A small PETG bottle for sterile culture medium needs its closure: 500,000 a year, opened and closed by gloved fingers. All depths run down from the bottle's flat rim.

The neck offers:
- a mouth 16.4 mm across at the rim, narrowing at 45 degrees to a 15.2 mm bore at 0.6 mm;
- a plain lip, 17.6 mm outside, down to 1.1 mm;
- a right-hand thread, 19.7 mm over crests, 17.6 at the root, pitch 3.175, from 1.8 to 9.7 mm;
- a ring, 23.8 mm across, at 13.7 mm, which the closure must clear by 1 mm.

The closure must:
- seal at 0.69 bar and from -80 to 60 °C, after tightening to 1.1 to 1.6 N m;
- bring at most one further material to the sample, and cost as little as possible;
- withstand 70% ethanol and 25 kGy.

One HDPE injection moulding does the whole job, with no liner to buy or fit. Under the roof a ring 1 mm high has a 45 degree flank that wedges into the mouth's chamfer, 0.2 mm oversize on the diameter. The thread keeps it pressed there, and the spring of the roof follows up cold shrinkage. A groove round the ring leaves 0.2 mm over the rim, and the skirt stops 1.2 mm above the neck's ring, so nothing else takes the load.

The roof is 2.1 mm thick, with a gusset at the skirt. A plain 20.5 mm entry with a 0.5 mm chamfer guides the cap on.

Stripping a thread up to 1.25 mm deep off its core would stretch the cap by up to 14%, so the core unscrews, and 18 notches inside the lower edge hold the cap meanwhile. Thirty-six flutes give grip and run out at the top, so they draw.

CAD program (build123d, mm):

```python
"""Cap, open end down: z = 0 is its lower edge, and the closed bottle's rim lies at z = 12.5."""

from math import radians, tan
from build123d import *

HEIGHT = 60.2  # from the bottle's foot to its rim
THREAD_D, PITCH, TURNS = 19.9, 3.175, 2.5  # drawn plain, midway between the neck's crests (19.7) and the cap's thread root (20.1)
LIP_H, FLANK_H = 1.1, 0.7  # the plain lip, and the thread's upper flank below it
THREAD_TOP = HEIGHT - LIP_H - FLANK_H
THREAD_Z = THREAD_TOP - TURNS * PITCH
BORE_D = 15.2
SEAT = 0.6
MOUTH_D = BORE_D + 2 * SEAT
CAP_D, CAP_H, CAP_R, CAP_DRAFT = 24.1, 14.4, 2.3, 1.2
BAND_H, BAND_STEP = 2.4, 0.1
FLUTES, FLUTE_R, FLUTE_DEPTH = 36, 0.7, 0.35
ROOF, GROOVE_H = 2.1, 0.4  # the bottle's lip stands in a groove round the roof
GUSSET_W, GUSSET_H, GUSSET_R = 0.8, 1.3, 1.5  # braces the corner between roof and skirt
ENTRY_D, LEAD_IN = 20.5, 0.5  # plain bore below the thread
NOTCHES, NOTCH_D, NOTCH_W, NOTCH_H = 18, 22.4, 1.6, 0.8  # inside the skirt's edge: they hold the cap while its core unscrews
SEAL_H, SEAL_TIP = 1, 0.4  # from the groove's floor
SEAL_ROOT_R, SEAL_TIP_R = 0.5, 0.2
SEAL_PRESS = 0.2  # what ring and lip give on the diameter when closed; the roof gives the rest
RIM_GAP = 0.2  # the rim meets the roof only if the cap is overtightened
CAP_DEPTH = CAP_H - ROOF + GROOVE_H
CAP_Z = HEIGHT + RIM_GAP - CAP_DEPTH
ENTRY_H = THREAD_Z - CAP_Z


def corners(profile, *places):
    """The corners of a turned profile at these (radius, height)."""
    return [profile.vertices().sort_by_distance(place)[0] for place in places]


draft = tan(radians(CAP_DRAFT))
band, entry, thread = CAP_D / 2, ENTRY_D / 2, THREAD_D / 2
grip = band - BAND_H * draft - BAND_STEP
top = grip - (CAP_H - BAND_H) * draft
root = (MOUTH_D + SEAL_PRESS) / 2 + RIM_GAP
tip, tip_z = root - SEAL_H, CAP_DEPTH - SEAL_H
inner = (tip - SEAL_TIP - SEAL_H + GROOVE_H, CAP_H - ROOF)
nose = (tip - SEAL_TIP, tip_z), (tip, tip_z)
groove = (root, CAP_DEPTH), (thread - GUSSET_W, CAP_DEPTH)
gusset = (thread, CAP_DEPTH - GUSSET_H)
with BuildPart() as cap:
    with BuildSketch(Plane.XZ) as profile:
        Polygon((0, CAP_H), (0, CAP_H - ROOF), inner, *nose, *groove,  # roof and seal ring
                gusset, (thread, ENTRY_H), (entry, ENTRY_H), (entry, 0),  # bore
                (band, 0), (grip + BAND_STEP, BAND_H), (grip, BAND_H), (top, CAP_H), align=None)  # skirt
        fillet(corners(profile, (top, CAP_H)), CAP_R)
        fillet(corners(profile, gusset), GUSSET_R)
        fillet(corners(profile, inner, *groove), SEAL_ROOT_R)
        fillet(corners(profile, *nose), SEAL_TIP_R)
        chamfer(corners(profile, (entry, 0)), LEAD_IN)
    revolve(axis=Axis.Z)
    # notches
    with BuildSketch():
        with PolarLocations(entry, NOTCHES):
            RectangleRounded(NOTCH_D - ENTRY_D, NOTCH_W, NOTCH_W / 4)
    extrude(amount=NOTCH_H, mode=Mode.SUBTRACT)
    # flutes, from the band out through the rounded edge
    with BuildSketch(Plane.XY.offset(BAND_H), mode=Mode.PRIVATE) as section:
        with Locations((grip + FLUTE_R - FLUTE_DEPTH, 0)):
            Circle(FLUTE_R)
    flute = extrude(section.sketch, amount=CAP_H, dir=(-draft, 0, 1), mode=Mode.PRIVATE)
    with PolarLocations(0, FLUTES):
        add(flute, mode=Mode.SUBTRACT)

result = cap.part
```
